- Drives the wave generator of a small strain wave gear from a toothed pulley. All positions are in mm from the inner bearing's outward face.
- Bearings, 6 × 13 × 5: the inner one, from -5 to 0, is pressed into its housing. The outer one, from 13 to 18, slides in its housing, where a shoulder stops it at 18. Their inner rings are 8.2 mm across.
- Wave generator: bore 8 mm with a flat for 0.5 mm, from 3 to 11. The flat ends at 10.3, and the bore is round from there on. It must not shift along the shaft.
- Pulley: bore 6 mm, from 20 to 35, with an M3 set screw at 23. The belt's middle is at 30.5.
- Load: 0.38 N m peak, reversing; belt pull 70 N with pretension; 5,600 rpm.
- Greased at the gear. 600 a year.

The overhung belt decides the strength. It pulls 15.2 mm beyond the middle of the outer bearing, so 70 × 15.2 = 1,064 N mm bends a 6 mm journal: 50 MPa. Plain C45 carries that with ease, and an oiled finish is enough inside the housing.

The shaft is turned from bar, 39.5 mm long. The generator sits on an 8 mm diameter between an 11 mm collar and a groove for a standard circlip, so it cannot move either way. A milled flat 0.5 mm deep drives it.

The outer journal is 0.008 mm over size and grips its bearing. The inner journal is 0.01 mm under size, so that it slides into its ring, which is already in the housing, and is fixed there with low-strength retaining compound. The outer bearing's shoulder is 8 mm, to touch only the inner ring.

Without the compound, that ring would not stay put. The belt puts 1,064 / 17.8 = 60 N on the inner bearing, always from the same side while the shaft turns, so a ring with 0.01 mm of play creeps and wears the soft steel. The compound goes on the clean, dry journal and fills the 0.01 mm. While it sets, the shaft is held in with its shoulder against the ring, at 0. The outer bearing's shoulder is at 12.8, so that bearing ends at 17.8 and has 0.2 mm to slide outward in its housing. Heat therefore does not load the bearings.

A second flat, from 20 to 26, takes the pulley's set screw and keeps its burr below the surface when the pulley is pulled off.

CAD program (CadQuery, mm):

```python
"""J5 input shaft."""

import math
import cadquery as cq

SMALL_GRIP = 0.008
SLIDE, END_PLAY = 0.01, 0.2  # the inner journal is under size by this much, for retaining compound; the outer bearing has this room to slide outward
LEAD = 0.5  # lead-in chamfer
SHAFT_FLAT = 0.5
J5_GEAR_LONG = 19
HTD3_FACE = 8
PULLEY_FLANGE = 1
J5_PULLEY_LONG = HTD3_FACE + PULLEY_FLANGE
J5_RING = -49
J5_BELT = -65
J5_HUB = J5_RING + J5_GEAR_LONG
J5_OUTER_BEARING = -43
J5_CIRCLIP = (7.6, 0.9)
INPUT_BEARING = (6, 13, 5)


def chamfered(profile):
    """A turning profile in which each corner (radius, level, size) is broken at 45 degrees."""
    points = []
    for k, p in enumerate(profile):
        if len(p) == 2:
            points.append(p)
            continue
        for q in (profile[k - 1], profile[(k + 1) % len(profile)]):
            share = p[2] / math.dist(p[:2], q[:2])
            points.append((p[0] + (q[0] - p[0]) * share, p[1] + (q[1] - p[1]) * share))
    return points


J5_SET_SCREW = -3  # level
J5_GENERATOR = (3, 11)  # on the input shaft, between a circlip and a collar
J5_GROOVE = (J5_CIRCLIP[0], J5_GENERATOR[0] - J5_CIRCLIP[1], J5_GENERATOR[0])


def j5_shaft_profile():
    """From the inner bearing outward: journal, seat of the wave generator, collar, journal and pulley seat."""
    r, span, end = (INPUT_BEARING[0] + SMALL_GRIP) / 2, J5_HUB - J5_OUTER_BEARING - END_PLAY, J5_HUB - J5_BELT
    slip, collar = (INPUT_BEARING[0] - SLIDE) / 2, J5_GENERATOR[1]
    return chamfered([(0, -4.5), (slip, -4.5, 0.3), (slip, 0), (4, 0, 0.3), (4, collar), (5.5, collar), (5.5, span - 0.5), (4, span - 0.5), (4, span), (r, span),
                      (r, span + 4.5), (slip, span + 5), (slip, end, LEAD), (0, end)])


def j5_shaft_flats():
    """Height over the axis, from, to."""
    screw = J5_HUB - J5_BELT - J5_PULLEY_LONG + J5_SET_SCREW
    return [(4 - SHAFT_FLAT, -1.5, 10.5), (INPUT_BEARING[0] / 2 - SHAFT_FLAT, screw - 3, screw + 3)]


shaft = cq.Workplane("XZ").polyline(j5_shaft_profile()).close().revolve(360, (0, 0), (0, 1))

floor, start, end = J5_GROOVE
groove = cq.Workplane("XY", origin=(0, 0, start)).circle(floor / 2 + 2).circle(floor / 2).extrude(end - start)
shaft = shaft.cut(groove)

for high, start, end in j5_shaft_flats():
    flat = cq.Workplane("XY", origin=(high, 0, start)).box(8 - high, 12, end - start, centered=(False, True, False))
    shaft = shaft.cut(flat)

result = shaft
```
